Under a drone, a camera mount slides along two carbon tubes, 10 mm outside and 8 mm inside. The tubes pass through rubber grommets set in 13 mm eyes, and only friction holds them there. Every tube end needs a stop, four per aircraft, 2,000 a year.

The stop must hold the mount when someone shoves it to the end, say 100 N, and it must still hold if a grommet has torn out of its eye. The tube can't be drilled or threaded. The stops go on last, after the tubes have been slid through their eyes, and need not come off again. People reach round these ends when fitting cameras, so no sharp rims. Weight at the nose upsets the balance.

The stop has to be wider than the bare eye, not just the grommet, so its head is 14 mm across against 13. It is 2 mm thick, with a 0.8 mm chamfer on the outer rim for the hands. The head's inner rim stands 2 mm proud of the tube, where a sharp corner would meet the fingers, so it has a 0.2 mm chamfer. On a 13.5 mm head that chamfer would leave a flat stop face only 13.1 mm across against the 13 mm eye; on the 14 mm head the face is 13.6 mm across.

With no drilling allowed, a stem is bonded inside the tube. At 7.9 mm diameter it leaves 0.05 mm all round for epoxy. Over 10 mm of length the bond has 248 mm², so a 100 N shove gives 0.4 MPa, little for epoxy even if half the joint is poor.

The plug is turned from 6061 and anodised black. A 6 mm hole, 9 mm deep, hollows the stem from its inner end and takes out about half its weight, leaving a wall of 0.95 mm. Hole, stem and head are cut in one chucking before the plug is parted off.

The part in CadQuery (millimetres):

```python
"""Rail plug. The rail's end lies at z = 0."""

import cadquery as cq

TUBE_WALL = 1.0
LEAD_IN = 0.3
RAIL_D = 10.0
PLUG_D, PLUG_HEAD, PLUG_EDGE = 14.0, 2.0, 0.8  # wider than a hanger's eye: the end stop of mount and rails
PLUG_INNER_EDGE = 0.2  # leaves a flat stop face wider than the eye
PLUG_STEM_D, PLUG_STEM, PLUG_BORE = RAIL_D - 2 * TUBE_WALL - 0.1, 10.0, 6.0  # set in epoxy

head = (
    cq.Workplane("XY")
    .circle(PLUG_D / 2)
    .extrude(PLUG_HEAD)
    .faces("<Z")
    .edges()
    .chamfer(PLUG_INNER_EDGE)
    .faces(">Z")
    .edges()
    .chamfer(PLUG_EDGE)
)
stem = (
    cq.Workplane("XY")
    .circle(PLUG_STEM_D / 2)
    .extrude(-PLUG_STEM)
    .faces("<Z")
    .edges()
    .chamfer(LEAD_IN)
)
plug = head.union(stem).faces("<Z").workplane().hole(PLUG_BORE, PLUG_STEM - 1)

result = plug
```
